Over the drive board of a robot joint sits a plate that steadies a turning cable tube and shields the board from hands. Radius and angle are from the joint's axis.
- Support: six M3 posts, 10 mm above the board, at radius 63, at 30°, 90° and so on. Further posts for the joint's cap screw on from above.
- Centre: a plastic bearing holder, 24 mm, pressed in; it must sit true to the axis.
- Motor plug, six-way at 3.96 pitch, 16.5 mm tall: radius 47, 60°.
- Two bus plugs, six-way Nano-Fit: radius 50, 120° and 300°.
- Brake solenoid, 11 x 10 mm, 15 mm tall: radius 32, 240°. A finger must reach its button.
- Wires rise through a notch 20 mm wide, from radius 38 outward, at 0°.
- All plugs are pulled upward with the plate in place.
- Housing bore: 139 mm. 1000 a year.

Plugs and solenoid are taller than the 10 mm under the plate, so it has to be open wherever they stand. What remains is a disc 133.5 mm across with five windows, laser cut from 1.5 mm 5052 sheet.

The windows for plugs and wires run out to the rim, so fingers can grip a plug and wires can be laid in from the side. The motor plug's is 30 mm wide, those of the bus plugs 22 mm, and the wires' 32 mm. The solenoid has a closed window, 14 x 14 mm.

Such cuts could leave the centre weakly held. So the windows leave a spoke at least 7 mm wide from the middle to each of the six posts. The bearing's load then goes straight to the posts.

The 3.4 mm post holes come from the laser. The centre hole is reamed to 24 mm, since a laser edge is too rough for a press fit that centres a bearing. That centres the bearing in the plate, but not the plate on the axis: on M3 studs, the 3.4 mm holes let it shift 0.2 mm each way. So the bearing is slid onto the tube first, the joint is turned until the plate has settled, and only then are the upper posts tightened.

CAD program (CadQuery, mm):

```python
"""Large guard plate."""

import cadquery as cq

CLEARANCE = {3: 3.4}
GUARD_PLATE = 1.5
GUIDE_WALL = 1.5

d = 149.8
posts = (30, 90, 150, 210, 270, 330)  # angles of the cap's screws
post_r = 63
pin_r = 32
pin_angle = 240
lead_r = 41
leads = 2  # to each phase
plugs = ((47, 60), (50, -60), (50, 120))  # radius and angle of the motor plug, the branch's bus plug and the shaft's bus plug
steady_d = 21

r = d / 2
disc_r = post_r + 3.75
wire_way = 12 + 4 * leads


def oblong(x0, x1, y0, y1, corner):
    """A block as thick as the plate, with rounded corners."""
    return (
        cq.Workplane("XY")
        .center((x0 + x1) / 2, (y0 + y1) / 2)
        .rect(x1 - x0, y1 - y0)
        .extrude(GUARD_PLATE)
        .edges("|Z")
        .fillet(corner)
    )


plate = cq.Workplane("XY").circle(disc_r).extrude(GUARD_PLATE)

for (plug_r, angle), ways in zip(plugs, (max(3 * leads, 4), 4, 4)):
    notch = oblong(plug_r - 11, r + 10, -2 * ways - 3, 2 * ways + 3, 3)
    plate = plate.cut(notch.rotate((0, 0, 0), (0, 0, 1), angle))

plate = plate.cut(oblong(lead_r - 8, r + 10, -wire_way / 2 - 6, wire_way / 2 + 6, 3))

pin_window = oblong(pin_r - 7, pin_r + 7, -7, 7, 2)
plate = plate.cut(pin_window.rotate((0, 0, 0), (0, 0, 1), pin_angle))

arm = cq.Workplane("XY").center(post_r / 2, 0).slot2D(post_r + 7, 7).extrude(GUARD_PLATE)
for angle in posts:
    plate = plate.union(arm.rotate((0, 0, 0), (0, 0, 1), angle))

screw_holes = (
    cq.Workplane("XY")
    .polarArray(post_r, posts[0], 360, len(posts))
    .circle(CLEARANCE[3] / 2)
    .extrude(GUARD_PLATE)
)
guide_hole = cq.Workplane("XY").circle(steady_d / 2 + GUIDE_WALL).extrude(GUARD_PLATE)

result = plate.cut(screw_holes).cut(guide_hole)
```
